This upright carries the climbing arm of a palletizing robot and encloses its counterweight and cables. Heights count from the foot plate's top, depths from the column's centre: a head ring sits at 2,700 mm, and a guide plate 300 mm wide covers the front from 390 mm up. Weight plates 160 mm deep and 168 wide run on the centre line, between a 48.3 mm cable tube on one side and a 20 mm one on the other. Connectors need a 127 mm opening at the rear, 85 up; two air hoses enter above it through 12 mm grommet holes, 149 up and 34 to each side; cables leave one side through a 56 mm grommet hole, 1,430 up and 13 forward; lifting bosses with 39.5 mm spigots enter both sides, 2,030 up and 10 forward. A rail and light brackets are screwed to the rear, and a cable chain's bracket to the outlet's side, by two M5 screws 53 back, 1,400 and 1,455 up. The arm, reaching 2 m from a shoulder axis 425 mm forward, tilts the column with about 4 kN m forward and 2.6 kN m to either side. Indoor use; 300 a year.

The weight plates and the two tubes need about 236 mm side by side, or 265 with the plates kept central. A standard 300 x 200 x 5 box gives 290 x 190 inside, and its width matches the guide plate, whose edges then land on the side walls.

Strength is ample: 4,000,000 / 342,000 mm³ = 12 MPa in the weaker direction. Stiffness matters more. With the load 2.6 m up, the bare tube leans 1.5 mrad, or about 3.6 mm at the tool, 2.425 m from the column's centre; the welded guide plate reduces that.

Mild steel S235 welds readily to foot, ring and plate. The section is sawn to 2,700 mm, and a jig guides the drills, taps and hole saws. The boss holes are 40 mm, so that the spigots slip in before welding. Rear brackets use M5 threads in the 5 mm wall. Four 9 mm holes through front and rear hold the column for machining after welding. An M5 earth thread lies in the front wall, opposite the connector opening, where a long hex key reaches it.

CAD program (OpenSCAD, mm):

```openscad
// Column. Box section 300 x 200 x 5, standing on z = 0.

$fn = 96;
eps = 0.1;

// Four points, u and v to each side of the centre.
function corners(u, v) = [for (s = [[1, 1], [-1, 1], [-1, -1], [1, -1]]) [s.x * u, s.y * v]];

function row(first, pitch, count) = [for (i = [0 : count - 1]) first + pitch * i];

SIDES = [-1, 1];
TOOLING_D = 9;
PAD_T = 15;
FOOT_T = 25;
FOOT_TOP = PAD_T + FOOT_T;
COLUMN_D = 200;
COLUMN_W = 300;
COLUMN_TOP = 2755;
COLUMN_WALL = 5;
COLUMN_R = 10;
FACE_X = COLUMN_D / 2;
SIDE_Y = COLUMN_W / 2;
RING_T = 15;
COLUMN_L = COLUMN_TOP - RING_T - FOOT_TOP;
EYE_X = 10;
EYE_Z = 2070;
BOSS_HOLE = 40;
SEAT_HELD_Z = row(630, 540, 4);  // tooling holes, right through plate and column; the box rail covers them at the back, between its own holes
BOX_RAIL_Z = 262;
BOX_RAIL_HOLES = row(BOX_RAIL_Z + 20, 60, 39);
BOX_RAIL_SCREWS = [for (i = [2 : 6 : len(BOX_RAIL_HOLES) - 1]) BOX_RAIL_HOLES[i]];
STAY_SCREWS_Z = [2660, 2725];
SOCKET_Z = 125;
SOCKET_WINDOW = 127;
SOCKET_PLATE_SCREWS = corners(66, 66);
HOSE_Y = 34;
HOSE_HOLE_D = 12;
HOSE_HOLES = [for (s = SIDES) [s * HOSE_Y, 64]];
AIR_SCREWS = [for (s = SIDES) [s * 45, 218]];
DRAG_H = 56;
DRAG_FIXED_X = 5;
DUCT_X = DRAG_FIXED_X - DRAG_H / 2;
DUCT_SCREWS = [for (z = [1440, 1495]) [DUCT_X - 30, z]];
OUTLET = [DRAG_FIXED_X + 8, 1470];  // where the cables leave the column
OUTLET_D = 56;

COLUMN_BACK_TAPS = concat(
    [for (z = concat(BOX_RAIL_SCREWS, STAY_SCREWS_Z)) [0, z]],
    AIR_SCREWS,
    [for (p = SOCKET_PLATE_SCREWS) [p.x, SOCKET_Z + p.y]]
);

reach = COLUMN_WALL + 2;

module rounded_rectangle(x, y, r) {
    offset(r = r)
        square([x - 2 * r, y - 2 * r], center = true);
}

module drill(d, depth) {
    translate([0, 0, -eps])
        cylinder(d = d, h = depth + eps);
}

// Each drills into its face of the column, at heights above the floor.
module front(y, z, d, depth) {
    translate([FACE_X, y, z - FOOT_TOP])
        rotate([0, -90, 0])
            drill(d, depth);
}

module rear(y, z, d, depth) {
    translate([-FACE_X, y, z - FOOT_TOP])
        rotate([0, 90, 0])
            drill(d, depth);
}

module far(x, z, d, depth) {
    translate([x, SIDE_Y, z - FOOT_TOP])
        rotate([90, 0, 0])
            drill(d, depth);
}

difference() {
    linear_extrude(COLUMN_L)
        difference() {
            rounded_rectangle(COLUMN_D, COLUMN_W, COLUMN_R);
            rounded_rectangle(COLUMN_D - 2 * COLUMN_WALL, COLUMN_W - 2 * COLUMN_WALL, COLUMN_R - COLUMN_WALL);
        }

    rear(0, SOCKET_Z, SOCKET_WINDOW, reach);
    for (p = HOSE_HOLES) rear(p.x, SOCKET_Z + p.y, HOSE_HOLE_D, reach);
    for (p = COLUMN_BACK_TAPS) rear(p.x, p.y, 5, reach);  // M5
    for (p = DUCT_SCREWS) far(p.x, p.y, 5, reach);  // M5
    far(OUTLET.x, OUTLET.y, OUTLET_D, reach);
    far(EYE_X, EYE_Z, BOSS_HOLE, COLUMN_W + eps);
    for (z = SEAT_HELD_Z) front(0, z, TOOLING_D, COLUMN_D + eps);
    front(0, SOCKET_Z, 5, reach);  // M5 earth screw, masked bright, across from the sockets' window
}
```
